Air enters an overhead manipulator through a rotary union on its turning axis, and this part keeps the union's body from turning while letting it float with the spindle's small wobble. Measured out from the axis and up from the top of the fixed hub plate, the plate has M8 threads at 104 and 124 mm out, and on the same radius the union's torque arm, its top 101.1 mm up, carries a screw head 13 mm across and 8 mm high at 42 mm out. The seals drag with up to 5 N m, everything below the torque arm within 67 mm of the axis must be left free, and 60 are needed a year for an indoor shop with oil mist.

The part has to resist a light torque without clamping the union. A slot round the screw head does that: 20 mm along the radius and 14 mm across it, so the head has 3.5 mm of float each way along the radius and only 0.5 mm each way in turning.

A 30 mm wide strip of 4.76 mm S235, laser-cut and folded twice to 5 mm inside, joins plate and slot in one piece. The foot points outward with two 9 mm holes over the M8 threads. The riser stands 80 mm from the axis, 13 mm clear of the turning parts. That leaves 14.7 mm from its outer face to the edge of the nearer hole, just over the 14.5 mm (twice the thickness plus the inside radius) that keeps a hole round in folding. The nose passes 2 mm above the torque arm, and the screw head still stands 1.2 mm proud of it, so it can't slip out under the strap.

The drag gives 5 N m / 42 mm = 119 N at the slot. On a 40.4 mm lever that twists the riser to about 24 MPa, which S235 carries easily. The foot sets the thickness: the same force acts 103 mm above it, and 119 N x 103 mm = 12.3 N m twists it between the fold and the first screw to about 60 MPa, under half of S235's shear yield of 136 MPa. A 3.04 mm strip would reach about 142 MPa there and yield.

The part in OpenSCAD (millimetres):

```openscad
// Union strap.

$fn = 96;
eps = 0.01;

T5 = 4.76;
T16 = 15.88;
CLEAR_M8 = 9;  // clearance hole
PIVOT_DROP = 588;
BEAM_H = 101.6;
HUB_Z = -BEAM_H - T16;
HUB_SEATS = [-20, -111];
SLEW_BEARING = [70, 110, 25, 19];
SLEW_NUT = [70, 92, 12];
TURRET_TOP = 286;
SPINDLE_NUT_Z = HUB_Z + HUB_SEATS[0] + SLEW_BEARING[2] + PIVOT_DROP - TURRET_TOP;
COLLAR_H = 24;
UNION_Z = SPINDLE_NUT_Z + SLEW_NUT[2] + COLLAR_H;
UNION_TOP = 76;
UNION_EAR = 42;
STRAP_W = 30;
STRAP_RISER = 80;  // the riser keeps the lower fold clear of the first screw's hole
STRAP_FOOT = 137;
STRAP_SCREWS = [104, 124];
STRAP_NOSE = 25;
STRAP_R = 5;
STRAP_SLOT = [20, 14];  // round the head of the screw in the union's torque arm
STRAP_LIFT = 2;  // the gap over that arm
STRAP_RISE = TURRET_TOP - PIVOT_DROP + UNION_Z + UNION_TOP + STRAP_LIFT + BEAM_H;

out = STRAP_R + T5;
riser = STRAP_RISER;
high = STRAP_RISE;

// Points of an arc from angle a to angle b.
function arc(centre, r, a, b, steps = $fn / 4) =
    [for (i = [0 : steps])
        let (t = a + (b - a) * i / steps)
        centre + r * [cos(t), sin(t)]];

// Side view of the folded strip; both faces of a fold share a centre.
module profile() {
    lower = [riser + out, out];
    upper = [riser - STRAP_R, high - STRAP_R];
    polygon(concat(
        [[STRAP_FOOT, 0], [STRAP_FOOT, T5]],
        arc(lower, STRAP_R, 270, 180),
        arc(upper, out, 0, 90),
        [[STRAP_NOSE, high + T5], [STRAP_NOSE, high]],
        arc(upper, STRAP_R, 90, 0),
        arc(lower, out, 180, 270)
    ));
}

module slot(size) {
    hull()
        for (side = [-1, 1])
            translate([side * (size[0] - size[1]) / 2, 0])
                circle(d = size[1]);
}

difference() {
    rotate([90, 0, 0])
        linear_extrude(STRAP_W, center = true)
            profile();

    for (x = STRAP_SCREWS)
        translate([x, 0, -eps])
            cylinder(d = CLEAR_M8, h = T5 + 2 * eps);

    translate([UNION_EAR, 0, high - eps])
        linear_extrude(T5 + 2 * eps)
            slot(STRAP_SLOT);
}
```
